- The part of a music box that carries the tune and plucks the comb, once round per tune.
- Datum: the drum's axis at the comb's middle; z to the rear, in mm.
- Comb: 18 tips, 0.9 apart from z = -7.65 to 7.65, on a radius of 6.85. They need 0.35 of clearance between notes and 0.15 of overlap when plucked.
- Tune: 63 plucks on 45 equal steps of a turn, plucks of the same tip at least three steps apart.
- End pieces: each grips it between a 12.9 bore, 0.9 long, and ribs 11.5 across. They seat it at z = -9.5 and 9.5. The rear one drives it by a lug 2.8 wide and 0.6 long.
- Load: up to 0.8 N a pluck, for 10,000 tunes.
- 100,000 a year, so 6.3 million plucking points.

Setting 6.3 million separate pins a year is out of the question, so the pins come from the shell's own metal. A die presses them up from flat brass strip, C260 because it is ductile. The strip is then curled into a tube and nickel plated.

The tube is 13 mm across, which leaves the tips their 0.35 mm, and 19 mm long between its seats. Pins 0.5 mm high reach a radius of 7 mm, for the 0.15 mm overlap. They are 0.65 mm thick with rounded heads. Each leaves a pit 0.5 mm deep behind it, so the wall is 0.8 mm and keeps 0.3 mm there.

The seam is a plain butt with a 0.05 mm gap. It needs no weld, since the end pieces' 12.9 mm bores squeeze it shut. A notch 3 mm wide and 0.8 mm deep straddles the seam at the rear and takes the driving lug.

CAD program (CadQuery, mm):

```python
"""Drum shell. The drum's pieces stand along z, which points to the rear; the seam is on +x."""

import cadquery as cq

WHEEL_TEETH = 45
NOTES = [5, 7, 9, 12, 12, 14, 16, 17, 17, 19, 21, 21, 22, 24, 24, 26, 28, 29]
TINE_PITCH = 0.9
SHELL_D, SHELL_FRONT, RIM_Y = 13, -8.6, 8.6
SHELL_T, SEAM_GAP = 0.8, 0.05  # thick enough for a die to raise the pins from it
PIN_D, PIN_H, PIN_R = 0.65, 0.5, 0.28
KEY_W = 3
KEY_L = 0.8
OPENING = {3: [0, 10], 4: [3], 5: [7, 13], 6: [11], 7: [2, 16], 8: [5], 9: [8, 15],
           10: [1, 12], 11: [4], 12: [6, 9], 13: [12], 14: [0], 15: [4]}
MIDDLE = {16: [2, 8, 11, 14], 18: [12, 15], 19: [5, 10], 20: [0, 7], 21: [2], 22: [8], 23: [3, 10, 16],
          24: [5], 25: [1], 26: [7, 15], 27: [13], 28: [3, 11, 16], 29: [5], 30: [1], 31: [7, 15]}
CLOSE = {33: [4, 13], 34: [6], 35: [9, 12], 36: [1, 14], 37: [3, 10],
         38: [6], 39: [9], 40: [0, 7], 41: [4, 11], 42: [13, 17]}
TUNE = OPENING | MIDDLE | CLOSE
LIP_L = 0.9


def tine_y(i):
    return ((len(NOTES) - 1) / 2 - i) * TINE_PITCH


def pins():
    """Each pin's angle from the seam, in the order of play, and its place along the drum."""
    return [(360 * beat / WHEEL_TEETH, tine_y(i)) for beat, tines in TUNE.items() for i in tines]


dent = cq.Workplane("XY").cylinder(2 * PIN_H, PIN_D / 2)
pin = dent.edges(">Z").fillet(PIN_R)

length = RIM_Y - SHELL_FRONT + 2 * LIP_L
seam = (
    cq.Workplane("XY", origin=(0, 0, SHELL_FRONT - LIP_L))
    .box(SHELL_D, SEAM_GAP, length, centered=(False, True, False))
)
key = (
    cq.Workplane("XY", origin=(SHELL_D / 2, 0, RIM_Y + LIP_L - KEY_L))
    .box(4 * SHELL_T, KEY_W, KEY_L, centered=(True, True, False))
)
shell = (
    cq.Workplane("XY", origin=(0, 0, SHELL_FRONT - LIP_L))
    .circle(SHELL_D / 2)
    .circle(SHELL_D / 2 - SHELL_T)
    .extrude(length)
    .cut(seam)
    .cut(key)
)

places = [
    cq.Location((0, 0, 0), (0, 0, 1), -angle) * cq.Location((SHELL_D / 2, 0, z), (0, 1, 0), 90)
    for angle, z in pins()
]
inward = cq.Location((0, 0, -SHELL_T))
raised = cq.Workplane("XY").newObject([pin.val().moved(place) for place in places])
dents = cq.Workplane("XY").newObject([dent.val().moved(place * inward) for place in places])

result = shell.union(raised).cut(dents)
```
